Behind the winding of a 100 W servo motor, this part holds the rear bearing (22 mm outside, z = 55 to 62, 44 N across and 89 N rearward) and an encoder; z runs from the mounting face. It closes a 40 mm square frame of 36.4 mm bore at z = 49.5, clears potting up to z = 53.2 within radius 17.1 and three leads that leave toward +y at x = −3.25 ± 2.5, and takes a 1.5 mm earthing pin 3 mm deep at (−17.3, 13) and two M3 screw heads at z = 61 on a 47.5 mm circle at 135° and 315°. Its corners at 45° and 225° leave the way free for a 3 mm key to the motor's M4 mounting screws, on a 46 mm circle. At z = 62 a bearing retainer and the encoder need M2 threads at radius 13.2, every 90° from 45°, and 2 mm peg holes at 0° and 170°, while a cover's rim needs M2 threads at (9.7, −18.3), (−18.3, 9.7) and (17.6, 10.6) and a stop at z = 56.8, 0.8 mm above its gasket's seat; 100,000 a year.

With this many bosses and threads at 100,000 a year, a die casting in A380 needs cutting only at the seats, joint face and holes.

The bearing's seat opens to the rear, at 22.02 mm for a bonded ring. Its front lip, 18.6 mm across, stops the ring; the retainer on the face at z = 62 takes the 89 N. That face tops a round platform of 35.6 mm. Six cored pockets between its screw and peg holes leave walls of about 2 mm, where a solid platform would shrink and turn porous under the threads.

On the motor's side a spigot of 36.37 mm centres the part in the frame. The pocket inside it ends at z = 53.9, 0.7 mm above the potting, and a groove in its wall lets the leads bend out.

Bosses carry the tie screws' heads up to z = 61. Three spacers, 0.8 mm high, stop the cover, so that the gasket's squeeze doesn't depend on the screwdriver. Ribs thicken the sides round two of the cover's threads.

The model, in build123d:

```python
"""Rear bracket."""

import math
from build123d import *

FLANGE = 40
HALF = FLANGE / 2
TIE_PCD = 47.5
TIE_HOLE_D = 3.4
TIE_BOSS_END, TIE_BOSS_AT, TIE_BOSS_W = 61, 16.5, 5.8  # the corners under the tie screws belong to the rear bracket
FRAME_END = 49.5
BRACKET_END = 56
COVER_Z = 56.8
LEAD_IN = 0.3
FRAME_R, LIP_R = 2, 1
FRAME_REAR_BORE = 36.4
SPIGOT_H, SPIGOT_PLAY = 1.8, 0.03
NOTCH_X = 3.25
NOTCH_W = 6.4
EARTH_PIN_AT = (-17.3, 13)
EARTH_PIN_D = 1.5
EARTH_PIN_OUT = 3
EARTH_PIN_ROOM = 0.4
CAST_DRAFT, CORE_DRAFT, CAST_R = 1, 3, 0.8
REAR_FLOOR, REAR_POCKET_R, REAR_LIP_D = 53.9, 17.45, 18.6
REAR_RELIEFS = ((12.3, 12.3, 5), (13.3, 14.3, 3.5))  # at its front and at its rear face
REAR_STEPS = ((12.9, 14.2, 3), (13.1, 14.4, 3))  # the fuller corner at 45°, round a cover thread
PLATFORM_D, PLATFORM_END, PLATFORM_LEAD_IN = 35.6, 62, 1.2  # holds the rear bearing, carries the encoder and guides the cover
CORING_R, CORING_W, CORING_FLOOR, LUG_ANGLE = 14.35, 2.7, 56.5, 15  # pockets between the platform's holes
LEAD_GROOVE_Y = (13.5, 18.9)
SPACER_D, COVER_THREAD, COVER_DRILL = 3.5, 5.5, 6.1  # the cover is screwed down onto three spacers, which set the gasket's squeeze
REAR_BEARING = (8, 12.5, 13, 22, 7)  # 608
REAR_SEAT_PLAY = 0.02
REAR_BEARING_Z = PLATFORM_END - REAR_BEARING[4]
RETAINER_D = 33.4
PLATFORM_HOLE_R, PLATFORM_THREAD, PLATFORM_DRILL, RETAINER_ANGLE = 13.2, 5, 5.8, 135
M2_CORE = 1.6
MOULD_DRAFT = 0.6
BASE_ANGLE = 45
BASE_PEG_ANGLES = (0, 170)
BASE_PEG_HOLE_D = 2
BASE_PEG_DRILL = 4
COVER_SCREWS = [(9.7, -18.3), (-18.3, 9.7), (17.6, 10.6)]
RIB_D = 4.6
UP = (Align.CENTER, Align.CENTER, Align.MIN)


def polar(radius, angle):
    return radius * math.cos(math.radians(angle)), radius * math.sin(math.radians(angle))


def pair(radius, angle):
    return [polar(radius, angle), polar(radius, angle + 180)]


def slope(angle):
    return math.tan(math.radians(angle))


TIE_HOLES = pair(TIE_PCD / 2, 135)
RETAINER_SCREWS = pair(PLATFORM_HOLE_R, RETAINER_ANGLE)
BASE_SCREWS = pair(PLATFORM_HOLE_R, BASE_ANGLE)
BASE_PEGS = [polar(PLATFORM_HOLE_R, angle) for angle in BASE_PEG_ANGLES]


def rounded(corners, plane=Plane.XY):
    """A sketch through corners (x, y) or (x, y, radius)."""
    with BuildSketch(plane) as sketch:
        Polygon(*[c[:2] for c in corners], align=None)
        for x, y, radius in (c for c in corners if len(c) == 3):
            fillet(sketch.vertices().sort_by_distance((x, y, 0))[0], radius)
    return sketch.sketch


def section(corners):
    """Half the section of a round piece, through corners (r, z)."""
    return rounded(corners, Plane.XZ)


def oblong(x, y, width, length, radius, plane=Plane.XY, grow=0):
    with BuildSketch(plane) as sketch:
        with Locations((x, y)):
            RectangleRounded(width + 2 * grow, length + 2 * grow, radius)
    return sketch.sketch


def square_with(half, corners, lip=LIP_R):
    """The corners of a square body, anticlockwise from +x +y: each has a radius or a relief (wall in x, wall in y, radius)."""
    points = []
    for (i, j), corner in zip(((1, 1), (-1, 1), (-1, -1), (1, -1)), corners):
        if isinstance(corner, tuple):
            x, y, radius = corner
            points += [(i * half, j * y, lip), (i * x, j * y, radius), (i * x, j * half, lip)][:: i * j]
        else:
            points.append((i * half, j * half, corner))
    return points


def blind_thread(d, core, thread, drill):
    """Section of a tapped blind hole, from z = 0 down."""
    return [(0, 0), (0, -drill - core / 2 / slope(59)), (core / 2, -drill), (core / 2, -thread), (d / 2, -thread), (d / 2, 0)]


def blind_hole(d, depth):
    """Section of a drilled blind hole, from z = 0 down."""
    return [(0, 0), (0, -depth - d / 2 / slope(59)), (d / 2, -depth), (d / 2, 0)]


def hole_tool(corners):
    with BuildPart() as tool:
        revolve(section(corners), Axis.Z)
    return tool.part


def drafted_pin(d, length, draft=MOULD_DRAFT):
    """A round feature that stands on z = 0 and narrows upward."""
    return hole_tool([(0, 0), (d / 2, 0), (d / 2 - length * slope(draft), length), (0, length)])


def earth_pin_hole(face, depth, way):
    """A hole for a spring pin in the joint face at z = face; way is 1 toward the rear."""
    return Pos(*EARTH_PIN_AT, face) * hole_tool([(r, -way * z) for r, z in blind_hole(EARTH_PIN_D, depth)])


def rear_outline(z):
    """The rear bracket's outline, which fills out toward the cover."""
    share = (z - FRAME_END) / (BRACKET_END - FRAME_END)
    step, relief = (tuple(a + (b - a) * share for a, b in zip(*ends)) for ends in (REAR_STEPS, REAR_RELIEFS))
    return rounded(square_with(HALF - (BRACKET_END - z) * slope(CAST_DRAFT), (step, FRAME_R, relief, FRAME_R)), Plane.XY.offset(z))


def tie_boss(x, y, z):
    """The section of the boss under a tie screw's head, which fills the corner beside the cover."""
    width = TIE_BOSS_W - 2 * (z - BRACKET_END) * slope(CAST_DRAFT)
    return oblong(math.copysign(TIE_BOSS_AT, x), math.copysign(TIE_BOSS_AT, y), width, width, FRAME_R, Plane.XY.offset(z))


def rear_block(start):
    """The rear bracket's cast outside, with the ribs and spacers that take the cover's screws and the bosses under the tie screws."""
    length = BRACKET_END - start
    with BuildPart() as block:
        loft([rear_outline(start), rear_outline(BRACKET_END)], ruled=True)
        with Locations(*[(x, y, start) for x, y in COVER_SCREWS[:2]]):
            Cone(RIB_D / 2 - length * slope(CAST_DRAFT), RIB_D / 2, length, align=UP)
        with Locations(*[(x, y, BRACKET_END) for x, y in COVER_SCREWS]):
            add(drafted_pin(SPACER_D, COVER_Z - BRACKET_END, CORE_DRAFT))
        for x, y in TIE_HOLES:
            loft([tie_boss(x, y, z) for z in (BRACKET_END, TIE_BOSS_END)], ruled=True)
    return block.part


def platform_outside():
    shoulder = PLATFORM_END - PLATFORM_LEAD_IN
    return [(PLATFORM_D / 2, BRACKET_END), (PLATFORM_D / 2 - (shoulder - BRACKET_END) * slope(CAST_DRAFT), shoulder), (RETAINER_D / 2, PLATFORM_END)]


def platform_coring(above=0):
    """The cast pockets between the platform's screws and pegs, up to so far above its face."""
    lugs = sorted([*BASE_PEG_ANGLES, *(angle + turn for angle in (BASE_ANGLE, RETAINER_ANGLE) for turn in (0, 180))])
    with BuildPart() as coring:
        for start, end in zip(lugs, lugs[1:] + [lugs[0] + 360]):
            with BuildSketch(Plane.XY.offset(PLATFORM_END + above)):
                SlotArc(CenterArc((0, 0), CORING_R, start + LUG_ANGLE, end - start - 2 * LUG_ANGLE, mode=Mode.PRIVATE), CORING_W + 2 * above * slope(CORE_DRAFT))
            extrude(amount=PLATFORM_END + above - CORING_FLOOR, dir=(0, 0, -1), taper=CORE_DRAFT)
        fillet(coring.edges().group_by(Axis.Z)[0], CAST_R)
    return coring.part


def rear_pocket():
    """The cast pocket over the potting."""
    start = FRAME_END - SPIGOT_H
    return [(0, start), (REAR_POCKET_R, start), (REAR_POCKET_R - (REAR_FLOOR - start) * slope(CORE_DRAFT), REAR_FLOOR, CAST_R), (0, REAR_FLOOR)]


def lead_groove():
    """The groove in the pocket's wall that the three phase leads bend through."""
    inner, outer = LEAD_GROOVE_Y
    with BuildPart() as groove:
        extrude(oblong(-NOTCH_X, (inner + outer) / 2, NOTCH_W, outer - inner, CAST_R, Plane.XY.offset(FRAME_END - SPIGOT_H)), amount=REAR_FLOOR - FRAME_END + SPIGOT_H, taper=CAST_DRAFT)
    return groove.part


spigot, start, seat = (FRAME_REAR_BORE - SPIGOT_PLAY) / 2, FRAME_END - SPIGOT_H, (REAR_BEARING[3] + REAR_SEAT_PLAY) / 2
with BuildPart() as bracket:
    add(rear_block(FRAME_END))
    revolve(section([(0, start), (spigot - LEAD_IN, start), (spigot, start + LEAD_IN), (spigot, FRAME_END), (0, FRAME_END)]), Axis.Z)
    revolve(section([(0, BRACKET_END), *platform_outside(), (0, PLATFORM_END)]), Axis.Z)
    revolve(section(rear_pocket()), Axis.Z, mode=Mode.SUBTRACT)
    # bearing seat, open to the rear
    revolve(section([(0, start), (REAR_LIP_D / 2, start), (REAR_LIP_D / 2, REAR_BEARING_Z), (seat, REAR_BEARING_Z), (seat, PLATFORM_END - LEAD_IN), (seat + LEAD_IN, PLATFORM_END),
                     (0, PLATFORM_END)]), Axis.Z, mode=Mode.SUBTRACT)
    add([lead_groove(), platform_coring(), earth_pin_hole(FRAME_END, EARTH_PIN_OUT + EARTH_PIN_ROOM, 1)], mode=Mode.SUBTRACT)
    with Locations(*[(x, y, TIE_BOSS_END) for x, y in TIE_HOLES]):
        Hole(TIE_HOLE_D / 2)
    with Locations(Plane.XY.offset(PLATFORM_END)):
        with Locations(*RETAINER_SCREWS, *BASE_SCREWS):
            add(hole_tool(blind_thread(2, M2_CORE, PLATFORM_THREAD, PLATFORM_DRILL)), mode=Mode.SUBTRACT)
        with Locations(*BASE_PEGS):
            add(hole_tool(blind_hole(BASE_PEG_HOLE_D, BASE_PEG_DRILL)), mode=Mode.SUBTRACT)
    with Locations(*[(x, y, COVER_Z) for x, y in COVER_SCREWS]):
        add(hole_tool(blind_thread(2, M2_CORE, COVER_THREAD, COVER_DRILL)), mode=Mode.SUBTRACT)

result = bracket.part
```
